- The fixed foot of a robot arm. It carries the first joint and lets the supply cable in. Datum: centre of the floor face, cable side at 0°.
- Floor: four M8 screws on a 132 mm circle at 45°, 135°, 225° and 315°. Two 8 mm dowels at 90° and 270° on the same circle, standing 8 mm high.
- First joint: parting plane 89.5 mm up. Its flange has sixteen radial V teeth with 30° flanks, between 80 and 89 mm diameter and 1.3 mm past the plane; the one at 0° is 3 mm wider. A V ring grips both flanges on a 93 mm rim. A cover band needs a 115 mm shoulder 6 mm below the plane.
- Cable gland M16 x 1.5, 13 mm up, with 8 mm of thread. An M4 earth screw inside. The wires rise through the middle.
- 150 N m about the axis in work; 255 N m tilting in an emergency stop.
- Indoors, splashes. 5,000 a year.

The bolt circle is wider than the joint above, so the body is a cone from a 151 mm foot to the 115 mm shoulder. Tilting at 255 N m pulls each far bolt with 255 / 0.0933 / 2 = 1.4 kN, which is little for M8.

At 5,000 a year I gravity die cast it in A356, hollow from below with walls of about 5 mm. The hollow is drafted, so a plain metal core draws out downward. Four V-shaped pockets give a key a straight way to the bolts, whose heads sit 12 mm above the floor.

Inside, the metal stays solid under the pockets, where the bolts pass, and in pads for the gland, the two dowels and the earth screw. One dowel enters a round hole and the other a radial slot 10 mm long, so spacing errors do not jam the foot.

The outside, the rim and the floor are turned. The sixteen tooth pockets are milled, with the wide one on the cable side.

The part in build123d (millimetres):

```python
"""Base."""

import math
from functools import cache
from build123d import *

class Sizes:
    """A named set of sizes."""

    def __init__(self, **sizes):
        vars(self).update(sizes)


SHOULDER_HEIGHT = 162.5
SHOULDER_OFFSET = 137.8  # axis 1 to the upper arm's centre line
WRIST_2_OFFSET = 99.7
LARGE = Sizes(
    name="Large", radius=58, port_r=57.5, blend=8, mouth=-67, gap=12,  # housing; gap: the band's groove beyond the mouth
    rim=37, slant=23, crown=65, tilt=8, crown_r=14,  # cap
    post_r=50, posts={45: 25, 135: 15, 225: 15, 315: 25},  # cap screws: angle, length of the standoff under it
    gear_r=55, seat=-34, hat=3, ring=16, race_r=46, spline_r=42.5, pitch_r=31.75, face=-63,  # strain wave unit 25
    cam=(-57, -48), cord=1.5, o_ring=90, face_ring=65, seal_r=18.5, seal_w=4, nose_r=11.5, nose_seal_r=15,  # wave generator's hub and grease seals
    screw=4, screws=12, gear_bolt_r=51, gear_screw=25, output_bolt_r=37, output_screw=12, flange=9.5, sunk=4,
    stator_r=42.5, air_r=31.5, rotor_r=25.5, stack=(-20.5, 2.5), winding=5.5, stator_rim=2.2,  # frameless motor 85 x 23
    journal_r=15, bearing_r=21, bearing_w=7, preload=(35, 41.6, 0.5, 1.2), preload_force=160, end_r=12.5, shaft_bore_r=10.5,
    plate=(9.5, 12, 21), boss_r=48.5, bosses=(60, 120, 240, 300), plate_screw=12, notch=(32, 12),  # bearing plate
    star_t=2, star_root_r=19, pin_r=30, shim=35, slip_spring=(25.3, 35, 0.45, 2.2), slip_force=155, slip_rate=31,  # pin brake, slips at 1.9 N m
    clip=Sizes(t=1.2, groove=23.9, slot=1.3, lug=4.4, back=3, hole=2, wide=4, gap=4.2),  # DIN 471 25 x 1.2
    tube_r=10, tube_wall=1.5, steady_r=13.5, code_r=19,  # cable tube, its steady bearing and the encoder rings
    shaft_socket=(39, 102), spur_socket=(39, 77), port_socket=(36.5, 15), motor_socket=(23.7, 270), socket_pegs=[(9.7, -25.8)], loop=24,  # on the board (radius and angle, or x and y); wires' height over it
    tie_post=(0, 24), tie_post_l=22, notch_post=(49, 9.2), lead_wire="AWG14", lead_pitch=2.6, lead_pins=(2, 3, 4), lead_amps=16.6, lead_l=74, port_tail=34,
    rated=108, peak=150,  # N m; the gear bears 108 on average and 157 at start and stop; the motor gives 157 through it all day
)
SMALL = Sizes(
    name="Small", radius=38.5, port_r=38, blend=6, mouth=-44.5, gap=8,
    rim=24.5, slant=22, crown=56, tilt=0, crown_r=11,
    post_r=30, posts={60: 20, 180: 20, 300: 20},
    gear_r=35, seat=-25.5, hat=2, ring=12, race_r=28, spline_r=25, pitch_r=17.8, face=-45,  # strain wave unit 14
    cam=(-40.5, -34), cord=1, o_ring=55, face_ring=36.5, seal_r=11.5, seal_w=3, nose_r=6.5, nose_seal_r=9.5,
    screw=3, screws=8, gear_bolt_r=32, gear_screw=20, output_bolt_r=22, output_screw=10, flange=7.5, sunk=3.3,
    stator_r=25, air_r=17.5, rotor_r=13, stack=(-12.5, -4.5), winding=4, stator_rim=1.6,  # frameless motor 50 x 8
    journal_r=8.5, bearing_r=13, bearing_w=5, preload=(21.4, 25.6, 0.3, 1), preload_force=60, end_r=7.5, shaft_bore_r=5.5,
    plate=(1, 2.5, 9), boss_r=29.5, bosses=(45, 135, 225, 315), plate_screw=10, notch=(18, 9),
    star_t=1.5, star_root_r=12, pin_r=20, shim=21, slip_spring=(15.2, 21, 0.2, 2.2), slip_force=25, slip_rate=8,  # slips at 0.18 N m
    clip=Sizes(t=1, groove=14.3, slot=1.1, lug=3.6, back=2.2, hole=1.7, wide=3.4, gap=3.3),  # DIN 471 15 x 1
    tube_r=5, tube_wall=1, steady_r=7.5, code_r=13,
    shaft_socket=(27.3, 104), spur_socket=(28.5, 80), port_socket=(20.3, 9.5), motor_socket=(16.8, 228), socket_pegs=[], loop=22,
    tie_post=(0, 17.2), tie_post_l=21, notch_post=(29.5, 7.7), lead_wire="AWG22", lead_pitch=1.8, lead_pins=(1, 2, 3), lead_amps=3.4, lead_l=85, port_tail=30,
    rated=11, peak=28,  # both as the gear bears; the motor gives 16 through it all day
)
LARGE.port = SHOULDER_OFFSET + LARGE.mouth - LARGE.gap
SMALL.port = WRIST_2_OFFSET + SMALL.mouth - SMALL.gap
LARGE.first_output_bolt, SMALL.first_output_bolt = 15, 0  # degrees; the small flange's lie between its radial threads
LEAD_IN = 0.5
TRACK_RELIEF = 0.025  # a side: the front bearing passes over the shaft seal's track, which keeps within the h11 of DIN 3760
FACE_CORD = 1
MAGNET_OVERHANG = 2
SHIM_T = 0.5
CLUTCH_T, LINING_T = 0.5, 0.5
PIN_PROUD = 0.3
STAR_GAP = 0.5
PIN_FLOOR = 1
PIN_ROOM = 0.8
BOARD_T = 1.6
BOARD_POST = 12
CODE_H = 2
CODE_LIP = 0.5
READER_H = 1
READ_GAP = 0.4
HUB_H = 10.5
TUBE_PROUD = 1
TUBE_COLLAR_T = 1
WIDE = Sizes(name="Large", band_r=LARGE.port_r, clamp_r=56, screw_r=50.5, ridge=46.5, nose=44.5, neck=43.5, bore=40, teeth=16)
NECK_L = LARGE.gap / 2
FLANK = 30
FACE_GAP, NOSE_L, RIDGE_FROM, RIDGE_TO = 0.25, 0.9, 2, 2.6
POCKET_APEX = 1.9
KEY_TOOTH = 3
LARGE.ring_w, SMALL.ring_w = 0.5, 0.8  # sliding rings, which the bands press onto the housings' mouths
FOOT_R, FOOT_H, CONE_TOP, BASE_WALL = 75.5, 19, 76, 5
FOOT_BOLT_R, FOOT_HOLE, FOOT_SINK, FOOT_SEAT = 66, 8.5, 14, 12
FOOT_PIN = 8
FOOT_PIN_DEPTH = 9
FOOT_PIN_ANGLES = (90, 270)
FOOT_SLOT = 10
POCKET_R, POCKET_NOSE_R, POCKET_SPREAD = 58, 10, 52
CABLE_Z = 13
GLAND_THREAD = 16
GLAND_L = 8
GLAND_NOSE = 15
GLAND_SEAT, GLAND_SEAT_D = 74, 20  # spot face for its sealing ring
EARTH_ANGLE, EARTH_R, EARTH_Z, EARTH_THREAD = 180, 56.5, 30, 8
BASE_PARTING = SHOULDER_HEIGHT + LARGE.mouth - NECK_L
for j in (LARGE, SMALL):  # the stack along a joint's axis
    j.spring_seat = j.seat + j.seal_w + 0.5
    j.front_bearing = j.spring_seat + j.preload[3]
    j.rotor = (j.stack[0] - MAGNET_OVERHANG, j.stack[1] + MAGNET_OVERHANG)
    j.pin_seat = j.plate[0] + PIN_FLOOR
    j.pin_l = j.plate[2] + PIN_PROUD - j.pin_seat - PIN_ROOM
    j.star = j.plate[2] + PIN_PROUD + STAR_GAP
    j.brake = j.star - LINING_T - CLUTCH_T
    j.brake_spring = j.star + j.star_t + LINING_T + CLUTCH_T
    j.brake_clip = j.brake_spring + j.slip_spring[3] + SHIM_T
    j.board = j.plate[2] + BOARD_POST
    j.board_r = j.gear_r - 1
    j.motor_code = j.board - READER_H - READ_GAP - CODE_H
    j.shaft_top = j.motor_code + CODE_H - CODE_LIP
    j.output_code = j.board + BOARD_T + READER_H + READ_GAP
    j.reader_r = j.code_r - 1.5
    j.tube = (j.face - j.flange - TUBE_COLLAR_T, j.output_code + HUB_H + TUBE_PROUD)
    j.track_r = j.journal_r - TRACK_RELIEF
    j.output_bolts = [j.first_output_bolt + k * 360 / j.screws for k in range(j.screws)]
    j.face_groove_r = (j.face_ring + FACE_CORD) / 2
    j.code_bore_r = j.steady_r + 0.5
    j.nose = j.cam[0] - j.clip.slot - 1.8
    j.shaft_end = j.face - j.seal_w + 0.7
    j.leads = ((j.stator_r - j.stator_rim + j.air_r + 1.3) / 2, 0, j.stack[1] + j.winding)
UP = (Align.CENTER, Align.CENTER, Align.MIN)
FLIP = Rot(180, 0, 0)


def sin(degrees):
    return math.sin(math.radians(degrees))


def cos(degrees):
    return math.cos(math.radians(degrees))


def tan(degrees):
    return math.tan(math.radians(degrees))


def polar(radius, angles):
    """Points on a circle: at the angles given, or so many evenly spaced with none on the x axis."""
    if isinstance(angles, int):
        angles = [(k + 0.5) * 360 / angles for k in range(angles)]
    return [(radius * cos(a), radius * sin(a)) for a in angles]


def contour(*points):
    """(radius, z) points of a turned face; a third number chamfers that corner, the first and last against the end faces."""
    out = []
    for k, (r, z, *size) in enumerate(points):
        if not size:
            out.append((r, z))
            continue
        for near in (points[k - 1] if k else None, points[k + 1] if k + 1 < len(points) else None):
            if near is None:
                out.append((r - size[0], z))
            else:
                share = abs(size[0]) / math.dist((r, z), near[:2])
                out.append((r + (near[0] - r) * share, z + (near[1] - z) * share))
    return out


def turn(outer, inner=None, mode=Mode.ADD, at=Location()):
    """Revolves what lies between two contours, both listed the same way along z."""
    inner = inner or [(0, outer[0][1]), (0, outer[-1][1])]
    with BuildSketch(Plane(at * Plane.XZ.location)) as section:
        with BuildLine():
            Polyline(*outer, *reversed(inner), close=True)
        make_face()
    revolve(section.sketch, Axis.Z.located(at), mode=mode)


def drill(points, d, z_from, z_to):
    with Locations(*[(x, y, min(z_from, z_to)) for x, y in points]):
        Cylinder(d / 2, abs(z_to - z_from), align=UP, mode=Mode.SUBTRACT)


def flange_contour(c):
    return [(c.nose, FACE_GAP), (c.nose, NOSE_L), (c.ridge, RIDGE_FROM), (c.ridge, RIDGE_TO), (c.neck, RIDGE_TO + (c.ridge - c.neck) * tan(FLANK)), (c.neck, NECK_L)]


@cache
def pockets(c):
    """The V pockets of a flange, as cutters; the one at +x is wider."""
    half = (POCKET_APEX + FACE_GAP) / tan(FLANK)
    with BuildPart() as cutters:
        for k in range(c.teeth):
            key = KEY_TOOTH / 2 if k == 0 else 0
            floor = [(key, POCKET_APEX), (-key, POCKET_APEX)] if key else [(0, POCKET_APEX)]
            with BuildSketch(Plane.YZ.rotated((0, 0, k * 360 / c.teeth)).offset(c.bore - 2)):
                Polygon((-half - key, -FACE_GAP), (half + key, -FACE_GAP), *floor, align=None)
            extrude(amount=c.ridge - c.bore + 3)
    return cutters.part


def foot_contour():
    shoulder = BASE_PARTING - NECK_L
    return contour((FOOT_R, 0, LEAD_IN), (FOOT_R, FOOT_H), (WIDE.band_r, CONE_TOP), (WIDE.band_r, shoulder)) + [(r, BASE_PARTING - z) for r, z in reversed(flange_contour(WIDE))]


def vee(z, inset):
    """Section of a bolt pocket at +x, its flanks moved into the metal by inset."""
    nose_r, reach = POCKET_NOSE_R + inset, 50
    apex = POCKET_R + POCKET_NOSE_R - nose_r / sin(POCKET_SPREAD)
    with BuildSketch(Plane.XY.offset(z)) as section:
        Polygon((apex, 0), (apex + reach * cos(POCKET_SPREAD), -reach * sin(POCKET_SPREAD)), (apex + reach * cos(POCKET_SPREAD), reach * sin(POCKET_SPREAD)), align=None)
        fillet(section.vertices().sort_by(Axis.X)[0], nose_r)
    return section.sketch


def cut_vees(z_from, inset):
    """Four drafted V prisms, from z_from up."""
    with BuildPart() as prism:
        loft([vee(z, inset + (z - FOOT_H) * tan(1) - 0.7) for z in (z_from, BASE_PARTING + 2)], ruled=True)
    for k in range(4):
        add(Rot(0, 0, 45 + 90 * k) * prism.part, mode=Mode.SUBTRACT)


def base_room():
    """The hollow under the base, with pads for the cable gland, the two locating pins and the earth screw.."""
    roof, low_r = BASE_PARTING - NECK_L - BASE_WALL, FOOT_R - BASE_WALL
    with BuildPart() as room:
        turn([(low_r + 0.5, -2), (low_r - 0.2, FOOT_H - 1), (WIDE.band_r - BASE_WALL, CONE_TOP - 1), (WIDE.band_r - BASE_WALL - 3, roof)])
        cut_vees(-2, BASE_WALL)
        with Locations(*[(x, y, -2) for x, y in polar(FOOT_BOLT_R + 4, FOOT_PIN_ANGLES)]):
            Cone(12, 14, roof, align=UP, mode=Mode.SUBTRACT)
        with Locations((GLAND_SEAT - GLAND_L + 30.5, 0, -2)):
            Cone(30, 32, roof, align=UP, mode=Mode.SUBTRACT)
        with Locations((*polar(EARTH_R + 9, [EARTH_ANGLE])[0], EARTH_Z)):
            Cone(14, 15.5, roof - EARTH_Z + 1, align=UP, mode=Mode.SUBTRACT)
    return room.part


with BuildPart() as base:
    turn(foot_contour(), [(WIDE.bore, 0), (WIDE.bore, BASE_PARTING - FACE_GAP)])
    add(base_room(), mode=Mode.SUBTRACT)
    cut_vees(FOOT_H, 0)
    add(Pos(0, 0, BASE_PARTING) * FLIP * pockets(WIDE), mode=Mode.SUBTRACT)
    drill(polar(FOOT_BOLT_R, 4), FOOT_HOLE, 0, FOOT_H)
    drill(polar(FOOT_BOLT_R, 4), FOOT_SINK, FOOT_SEAT, FOOT_H)
    hole, slot = polar(FOOT_BOLT_R, FOOT_PIN_ANGLES)
    drill([hole], FOOT_PIN, 0, FOOT_PIN_DEPTH)
    with BuildSketch(), Locations(slot):
        SlotOverall(FOOT_SLOT, FOOT_PIN, rotation=90)
    extrude(amount=FOOT_PIN_DEPTH, mode=Mode.SUBTRACT)
    drill(polar(EARTH_R, [EARTH_ANGLE]), 4, EARTH_Z, EARTH_Z + EARTH_THREAD)
    with Locations(Plane.YZ.offset(GLAND_SEAT)), Locations((0, CABLE_Z)):
        Cylinder(GLAND_THREAD / 2, 2 * GLAND_L + 5, mode=Mode.SUBTRACT)
        Cylinder(GLAND_SEAT_D / 2, GLAND_NOSE, align=UP, mode=Mode.SUBTRACT)

result = base.part
```
